- Locks a small folding mast upright on a drone, by finger, and frees it when run up the rod.
- Datum: the underside of the mast's foot; heights go up.
- Foot: 2.5 mm thick, with screw heads from 10.7 mm off the axis.
- Slotted post: thread M12 x 1 from 4.5 to 10 mm, then 10.6 mm diameter to its top at 17.5 mm. The hinge pin is at 13.5 mm.
- Rod: 5 mm diameter, carrying about 50 g centred 113 mm up.
- Drag on the rod comes from an O-ring, 5 x 1.5 mm; it must stop rattle and keep the raised nut in place.
- The raised nut may reach 66 mm, where a cable tie sits.
- Propeller tips pass 18 mm from the axis at about 26 mm height.
- A compass is near: nothing magnetic.
- Vibration, spray mist. 1,000 a year.

The nut must hold the rod in line with the post, so it grips the post's thread below and guides the rod above. All its surfaces are round about one axis: it is turned from 6061-T6 bar, which doesn't disturb the compass, and anodised.

It sits from 3 to 28 mm. The thread engages over the post's full 5.5 mm, and an inner shoulder comes down on the post's top, which gives a definite stop. Above that a 5.1 mm bore guides the rod up to 14.5 mm over the hinge pin. With 0.05 mm of play to a side, the receiver can move by about 0.35 mm.

Between shoulder and guide lies a gland of 7.6 mm diameter. It leaves 1.3 mm for the 1.5 mm O-ring, so the ring drags on the rod. When the nut is run up, the rod drags the ring downward. In a gland open below, only friction would keep it in, and once it slipped out nothing would hold the raised nut. So the gland lies between 18.5 and 20.3 mm, with a 1 mm lip of 6.5 mm bore under the ring. The lip leaves 0.75 mm beside the rod, too little for the ring to slip through. The ring is folded to pass the lip from below, before the nut goes on the rod.

The lower 13 mm are a 15 mm grip, clear of the foot's screws. Above it the nut tapers to 8 mm, which saves weight and gives the propeller tips more room.

CAD program (OpenSCAD, mm):

```openscad
// Mast nut. Screwed down on the post, it covers the hinge and holds the rod upright. Its O-ring drags on the rod, against rattling and shaking loose.
//
// z = 0 is the nut's underside, which lies 3 mm above the underside of the mast's foot when the nut is screwed down.

$fn = 96;

LEAD_IN = 0.5;
MAST_NUT_Z = 3;
MAST_NUT_D = 15;
MAST_NUT_L = 25;
MAST_NUT_GRIP = 13;
MAST_NUT_TIP = 8;
MAST_THREAD = 12;
MAST_PITCH = 1;
MAST_POST_H = 17.5;
MAST_PLAY = 0.1;
MAST_GLAND = [7.6, 1.8];  // diameter, height
MAST_LIP = [6.5, 1];  // keeps the O-ring in its gland when the nut is run up
MAST_NUT_TAP = 9;
MAST_D = 5;

MAST_SLOT = MAST_D + MAST_PLAY;
MAST_NUT_OUTSIDE = [
    [MAST_NUT_D / 2 - LEAD_IN, 0],
    [MAST_NUT_D / 2, LEAD_IN],
    [MAST_NUT_D / 2, MAST_NUT_GRIP],
    [MAST_NUT_TIP / 2, MAST_NUT_L]
];
MAST_NUT_SEAT = MAST_POST_H - MAST_NUT_Z;
GLAND_Z = MAST_NUT_SEAT + MAST_LIP[1];

// The bore, from the tip down to the underside
MAST_NUT_INSIDE = [
    [MAST_SLOT / 2, MAST_NUT_L],
    [MAST_SLOT / 2, GLAND_Z + MAST_GLAND[1]],
    [MAST_GLAND[0] / 2, GLAND_Z + MAST_GLAND[1]],
    [MAST_GLAND[0] / 2, GLAND_Z],
    [MAST_LIP[0] / 2, GLAND_Z],
    [MAST_LIP[0] / 2, MAST_NUT_SEAT],
    [(MAST_THREAD - MAST_PITCH) / 2, MAST_NUT_SEAT],
    [(MAST_THREAD - MAST_PITCH) / 2, MAST_NUT_TAP],
    [MAST_THREAD / 2, MAST_NUT_TAP],
    [MAST_THREAD / 2, 0]
];

module nut() {
    rotate_extrude()
        polygon(concat(MAST_NUT_OUTSIDE, MAST_NUT_INSIDE));
}

nut();
```
